Hand knob for M8 clamp bolts on a router table fence. Each table has six, so 60,000 a year.

The bolt stands 14.5 mm out of a steel washer, 8.4 mm inside and 16 mm outside. The knob runs down on the thread and presses on the washer. Users tighten it by hand to 2 or 3 N·m, often with dusty fingers, and expect it to stay tight. At 3 N·m the bolt pulls with about 1900 N.

Around the bolt's axis there is 34 mm of free radius before the nearest surface. Fingers must get round the grip without rubbing on the metal that the washer sits on. Dry indoor use.

Plastic suits the hand, but 1900 N should not rest on it. So the knob is glass-filled nylon (PA6-GF30) moulded round a hexagonal brass insert, 11 across flats and 11 long, with a waist that keeps it from pulling out. The brass is flush with the bearing face and presses on the washer directly: 1900 N over about 49 mm² is 39 MPa.

The grip is 40 mm across, so 3 N·m takes 75 N at each side, and ten shallow flutes give hold. It sits on a 12 mm high neck, 18 across, which leaves room for fingers above the metal.

The bolt's end comes 3.5 mm past the insert, so the hole above is wider and open at the top. The grip is cored from below to walls of 2 to 3.5 mm, with five ribs to the hub, to keep sinks small. The hub itself is still 4.2 mm thick round the upper hole, where it joins a 2 mm top, so a shallow sink may show there; it mars the looks, not the hold.

The part in CadQuery (millimetres):

```python
"""Clamp knob."""

import cadquery as cq
from math import cos, radians, tan

DRAFT = 1
PLATE_T = 12
PIN_SINK = 2
KNOB_D, KNOB_GRIP, KNOB_H, KNOB_HUB, FLUTES, FLUTE_D = 40, 12, 24, 18, 10, 6
KNOB_WALL, BUSH = 2, {5: (8, PLATE_T - PIN_SINK), 6: (9, 9), 8: (11, 11)}  # moulding inserts: across flats, length


def slope(height, angle=DRAFT):
    return height * tan(radians(angle))


def bush(thread):
    """Hexagonal brass insert with a waist, flush with the underside of its moulding."""
    flats, length = BUSH[thread]
    waist = (
        cq.Workplane("XY", origin=(0, 0, length / 3))
        .circle(flats)
        .circle(flats / 2 - 0.5)
        .extrude(length / 3)
    )
    return cq.Workplane("XY").polygon(6, flats / cos(radians(30))).extrude(length).cut(waist)


def knob(grip, pockets, thread, hub, grip_h, height):
    """A grip, cored from below, on a hub moulded round its insert; origin in the bearing face."""
    neck, length = height - grip_h, BUSH[thread][1]
    base = cq.Workplane("XY", origin=(0, 0, neck))
    body = base.placeSketch(grip).extrude(grip_h, taper=DRAFT)
    body = body.faces(">Z").edges().fillet(1)
    cores = base.placeSketch(pockets).extrude(grip_h - KNOB_WALL, taper=DRAFT)
    stem = cq.Solid.makeCone(hub / 2 - slope(neck), hub / 2, neck)
    bore = cq.Solid.makeCone(
        thread / 2 + 0.8,
        thread / 2 + 0.8 + slope(height - length),
        height - length,
        pnt=cq.Vector(0, 0, length),
    )
    return body.cut(cores).union(cq.Workplane(obj=stem)).cut(bush(thread)).cut(cq.Workplane(obj=bore))


grip = (
    cq.Sketch()
    .circle(KNOB_D / 2)
    .parray(KNOB_D / 2 + FLUTE_D / 4, 180 / FLUTES, 360, FLUTES)
    .circle(FLUTE_D / 2, mode="s")
    .reset()
    .clean()
    .vertices()
    .fillet(2)
    .reset()
)
pockets = (
    cq.Sketch()
    .circle(KNOB_D / 2 - FLUTE_D / 4 - KNOB_WALL)
    .circle(KNOB_HUB / 2, mode="s")
    .parray(KNOB_D / 4, 0, 360, FLUTES // 2)
    .rect(KNOB_D / 2, 1.4, mode="s")
    .reset()
    .clean()
    .vertices()
    .fillet(1)
    .reset()
)

result = knob(grip, pockets, 8, KNOB_HUB, KNOB_GRIP, KNOB_H)
```
